A welding robot carries its wire on an open spool, 270 or 300 mm in diameter, and this guard covers the spool's outer side so that loose turns can't slip off and catch. It sits on the spool's Ø50 hub, which ends 2 mm beyond the outer face of a 103 mm wide spool (EN ISO 544 allows 100 to 103 mm) and goes on as an M48 thread for a Ø84 ring nut that must clamp guard and spool together. The guard turns with the spool, comes off by hand at every spool change, sees only stray spatter and dust, and is needed 400 times a year.

Nothing loads this disc but the ring nut, and it is handled at every spool change, so it should be light and have no sharp edges. White PP sheet does that, and laser cutting needs no tool at 400 a year.

The diameter is 328 mm, which stands 14 mm past the rim of a 300 mm spool and 29 mm past a 270 mm one. The centre hole is Ø50.3 and slides on the hub with 0.3 mm of play.

The thickness follows from the hub: its Ø50 part ends 2 mm beyond a 103 mm wide spool and 5 mm beyond a 100 mm one, so the sheet is 6 mm thick. The nut bears on the guard and presses it against the spool at both widths, and stays 4 mm or 1 mm clear of the hub's shoulder. At 4 mm it still has more than 12 mm of the hub's thread. A 3 mm sheet would clamp only the wide spool: on a 100 mm one the nut would stop on the shoulder and leave guard and spool 2 mm loose. The thicker sheet brings the disc from about 0.22 to 0.45 kg. The Ø84 nut spreads its force over a ring 17 mm wide. PP melts where hot spatter lands, which is accepted for a cheap piece away from the arc.

The model, in CadQuery:

```python
"""Spool guard."""

import cadquery as cq

GUARD_D = 328
GUARD_SHEET = 6  # more than the 5 mm that the hub's Ø50 part stands out of a 100 mm wide spool, so the nut clamps
SPOOL_HUB_D = 50

result = (
    cq.Workplane("XY")
    .circle(GUARD_D / 2)
    .circle(SPOOL_HUB_D / 2 + 0.15)
    .extrude(GUARD_SHEET)
)
```
